Background: a forklift's lift cylinder stands upright on a 25 mm thick cross-member. The part asked for closes its lower end, lets the oil in and fixes the cylinder in place. z = 0 is the cross-member's top face.

- The hole in the cross-member is 32.6 across. The cylinder must be removable, and can be secured only from below.
- The barrel, a tube 50 outside and 40 inside, starts at z = 15 and stays on for good.
- The piston lands on the part at z = 25.
- Oil enters from below through a G3/8 hose-burst valve with a 27 mm hexagon, sealed by a flat ring 23.8 across.
- Pressure reaches 160 bar, or 20 kN on the bore.
- 400 a year.

All its faces are round about one axis, so it is turned from S355 bar, which also welds well to the barrel.

A 50 mm shoulder, 15 high, stands on the cross-member. Outside the 32.6 mm hole it has 1,129 mm² to bear on, so 20 kN presses with 18 MPa. Above it, a 39.8 mm plug centres the barrel for welding and ends at z = 25 as the piston's stop.

A 4 mm × 45° chamfer on the shoulder's top edge is the weld groove. With square edges, shoulder and barrel would meet flush at 50 mm, which leaves no corner for a fillet, and a bead laid from outside couldn't be relied on to fuse the 5 mm wall right through. The unfused rest would be a notch from which the pressure of each lift can start a crack. The barrel stands at z = 15, on the 1 mm of its wall that is left inside the chamfer, and the weld can reach down to the plug.

Below, a 32 mm spigot locates the part in the hole. It ends 7 mm short of the underside, and an M30 × 1.5 thread goes on down for a locknut 7 mm thick. The thread runs to z = −38, which puts the port face 6 mm below the nut. The sealing ring then seats on the base itself and the valve's hexagon stays clear of the nut.

The G3/8 port is bored 14 deep and continues as a 15.25 mm passage. Nearly 6 mm of wall remains outside it at the thread's root.

The model, in build123d:

```python
"""Cylinder base."""

import math
from build123d import *

DOWN = (0, 0, -1)
SLAB = 25
BORE = 40
BARREL_D = 50
ROD_D = 32
BASE_H = 15
BASE_PLUG = 10
PORT_D = 16.66
BASE_SPIGOT = 38
BASE_THREAD = 30
WELD_GROOVE = 4  # leaves 1 mm of the barrel's wall to stand on


def outline(*corners, mode=Mode.ADD):
    """A closed outline in the open sketch; a third number rounds that corner."""
    points, edges, stops = [Vector(c[0], c[1]) for c in corners], [], []
    for k, corner in enumerate(corners):
        here, r = points[k], corner[2] if len(corner) > 2 else 0
        a, b = (points[k - 1] - here).normalized(), (points[(k + 1) % len(points)] - here).normalized()
        half = math.radians(a.get_angle(b)) / 2
        reach = r / math.tan(half) if r else 0
        stops.append((here + a * reach, here + b * reach, here + (a + b).normalized() * (r / math.sin(half) - r) if r else None))
    for k, (start, end, crown) in enumerate(stops):
        if (start - stops[k - 1][1]).length > 1e-6:
            edges.append(Edge.make_line(stops[k - 1][1], start))
        if crown is not None:
            edges.append(Edge.make_three_point_arc(start, crown, end))
    add(Face(Wire(edges)), mode=mode)


def spot(point, way, x=None):
    return Plane(point, x_dir=x, z_dir=way).location


def spots(points, way):
    return [spot(p, way) for p in points]


def bosses(points, way, d, height, mode=Mode.ADD):
    with Locations(*spots(points, way)):
        Cylinder(d / 2, height, align=(Align.CENTER, Align.CENTER, Align.MIN), mode=mode)


def holes(points, way, d, depth):
    """Holes into a face that looks along way."""
    bosses(points, -Vector(way), d, depth, Mode.SUBTRACT)


spigot, thread, plug, top, neck = ROD_D / 2, BASE_THREAD / 2, BORE / 2 - 0.1, BASE_H + BASE_PLUG, 7 - SLAB
with BuildPart() as part:
    with BuildSketch(Plane.XZ):
        outline((0, -BASE_SPIGOT), (thread - 1, -BASE_SPIGOT), (thread, 1 - BASE_SPIGOT), (thread, neck - 3), (thread - 1.2, neck - 3), (thread - 1.2, neck), (spigot, neck), (spigot, 0),
                (BARREL_D / 2, 0), (BARREL_D / 2, BASE_H - WELD_GROOVE), (BARREL_D / 2 - WELD_GROOVE, BASE_H), (plug, BASE_H), (plug, top - 1), (plug - 1, top), (0, top))
    revolve(axis=Axis.Z)
    holes([(0, 0, -BASE_SPIGOT)], DOWN, PORT_D, 14)
    holes([(0, 0, -BASE_SPIGOT)], DOWN, 15.25, BASE_SPIGOT + top)

result = part.part
```
